Requirements for the part that holds a 6 mm polyurethane tube in a push-in port, and lets it go when a button is pressed:

- Datum: inner face of the port's metal guide, inward positive. The guide's bore is 7.9 mm.
- Pocket: 10 mm in diameter. A plastic ring supports the part from 0.3 mm on, outside 9.0 mm diameter. The part needs 0.15 mm of free float between the two.
- Inside the plastic ring the free bore is 9.0 mm at 0.3, 8.2 mm at 0.7, 7.8 mm at 1.6 and 6.2 mm at 2.7.
- The button's nose is 7.1 mm across, with six slits 0.8 mm wide, at any angle. It moves from 0.4 to 1.4 mm.
- The tube is within 0.1 mm of size. It goes in by hand and must hold against 40 N.
- The part must spring back after each release.
- 15,000 a year.

A grip that tightens under load needs teeth that lean the way the tube goes in. Six of them stand at 55° to the ring's plane. Free, their tips lie on 5.7 mm, 0.15 mm a side inside the tube's surface, so a pull drives them in. At 40 N each takes 6.7 N; the hold on the tube is to be tested.

The 0.3 mm gap less the float leaves 0.15 mm for the strip. Hard stainless springs back, and a progressive die suits 15,000 a year. The bends have an inside radius of 0.6 mm, four times the thickness, and the teeth are placed so that none is bent along the grain.

The ring is 9.8 mm across, 0.1 mm a side inside its pocket. The bends begin at 8.7 mm diameter, outside the guide's 7.9 mm bore, so the guide backs them under load.

Teeth narrow from 1.8 to 1.3 mm, still wider than the button's slits.

The part in build123d (millimetres):

```python
"""Grip ring 6."""

import math
from typing import NamedTuple
from build123d import *

class Port(NamedTuple):
    tube: float  # outside diameter of the push-in tube, ISO 14743
    neck: float
    barrel: float  # at its widest
    mouth_x: float
    button: float
    passage: float
    teeth: int


EDGE = 0.2
PORT_6 = Port(6, 9.4, 13, 18.5, 11.3, 4, 6)
POCKET_R = 2  # for back ring and grip ring; the shoulder round it stops the guide
RING_PLAY = 0.1  # a side
STRIP = 0.15
TOOTH_ANGLE = 55  # from the ring's plane: a pull on the tube drives the teeth in
TOOTH_ROOT_R = 1.35
TOOTH_BITE = 0.15
TOOTH_BEND = 4 * STRIP
TOOTH_ROOT_W = 1.8
TOOTH_TIP_W = 1.3  # wider than the button's slits


def tooth(port):
    """A grip tooth: the radius at which its bend starts, and its straight length."""
    angle = math.radians(TOOTH_ANGLE)
    root = port.tube / 2 + TOOTH_ROOT_R
    return root, (TOOTH_ROOT_R + TOOTH_BITE - (TOOTH_BEND + STRIP) * math.sin(angle)) / math.cos(angle)


def first_tooth(port):
    """No tooth is bent along the strip's grain, which must run along x."""
    return 90 + 180 / port.teeth


port = PORT_6

root, straight = tooth(port)
bend_axis = Axis((root, 0, STRIP + TOOTH_BEND), (0, 1, 0))
with BuildPart(mode=Mode.PRIVATE) as claw:
    with BuildSketch(Plane.YZ.offset(root)):
        Rectangle(TOOTH_ROOT_W, STRIP, align=(Align.CENTER, Align.MIN))
    revolve(axis=bend_axis, revolution_arc=TOOTH_ANGLE)
    with BuildSketch(Plane.XY) as blade:
        Polygon((root, -TOOTH_ROOT_W / 2), (root, TOOTH_ROOT_W / 2), (root - straight, TOOTH_TIP_W / 2), (root - straight, -TOOTH_TIP_W / 2), align=None)
    add(extrude(blade.sketch, STRIP, mode=Mode.PRIVATE).rotate(bend_axis, TOOTH_ANGLE))
with BuildPart() as part:
    with BuildSketch():
        Circle(port.tube / 2 + POCKET_R - RING_PLAY)
        Circle(math.hypot(root, TOOTH_ROOT_W / 2), mode=Mode.SUBTRACT)
        with PolarLocations(root, port.teeth, first_tooth(port)):
            Rectangle(2 * EDGE, TOOTH_ROOT_W, align=(Align.MIN, Align.CENTER))
    extrude(amount=STRIP)
    with PolarLocations(0, port.teeth, first_tooth(port)):
        add(claw.part)

result = part.part
```
